Gas fittings and cable entries pass through the clear panels of a glove box. One type of nut clamps them all.

- Datum: the panel face on which the nut bears, and the axis of the 65 mm hole.
- Thread: M64 x 2, on turned polypropylene necks.
- Clamping force: a sponge ring under the flange on the far side, 88 mm outside and 65 mm inside, needs about 50 kPa: 2764 mm² × 0.05 = 138 N.
- Tightened and undone by hand, without tools, also in a rubber glove.
- Room: frame lips stand 48 mm from the axis. On the cable entries a cap begins 17.3 mm above the panel.
- The acrylic panel must not be scratched or overstressed.
- -20 to +70 °C, chemical vapours, soap and water.
- Nine in each box, so 900 a year.

With 900 a year of one shape, a mould pays. Polypropylene matches the necks, so nut and neck grow alike, and it resists the vapours.

Grip and thread want different diameters. A low rim, 90 mm across and 9 mm high, gives the hand leverage and stays 3 mm clear of the frame lips. Ten flutes, 1.5 mm deep, keep fingers from slipping. A 72 mm hub carries the thread up to 16 mm, or eight turns, which spreads the 138 N thinly over soft plastic. It ends 1.3 mm below the cap of a cable entry.

A solid rim would be 13 mm thick between thread and edge, and would sink and warp as it cools. A ring-shaped groove 6.5 mm deep is therefore cored from the panel side. It leaves walls of about 3.5 mm, 2 mm behind the flutes and a 2.5 mm web on top. The nut still bears on the panel with two rings, one at the thread and one at the rim.

Rim, hub and flutes have about 2° of draft.

The part in CadQuery (millimetres):

```python
"""Fitting nut."""

import math

import cadquery as cq

FITTING_D = 90
FITTING_THREAD = 64  # M64 x 2
NUT_RIM, NUT_H, HUB_D = 9, 16, 72

bore_r = FITTING_THREAD / 2
hub_r = HUB_D / 2
rim_r = FITTING_D / 2
core_h = NUT_RIM - 2.5
core_draft = core_h / math.tan(math.radians(88))

body = (
    cq.Workplane("XZ")
    .polyline(
        [
            (bore_r, 0),
            # cored from below
            (hub_r - 0.5, 0),
            (hub_r - 0.5 + core_draft, core_h),
            (hub_r + 5.5 - core_draft, core_h),
            (hub_r + 5.5, 0),
            # rim and hub, both drafted
            (rim_r, 0),
            (rim_r - 0.3, NUT_RIM),
            (hub_r - 0.5 * NUT_RIM / NUT_H, NUT_RIM),
            (hub_r - 0.5, NUT_H),
            (bore_r, NUT_H),
        ]
    )
    .close()
    .revolve(360, (0, 0, 0), (0, 1, 0))
)

# finger flutes
flute = cq.Solid.makeCone(5, 5.3, NUT_RIM)
flutes = (
    cq.Workplane("XY")
    .polarArray(FITTING_D / 2 + 3.5, 18, 360, 10)
    .eachpoint(lambda loc: flute.moved(loc))
)

result = body.cut(flutes)
```
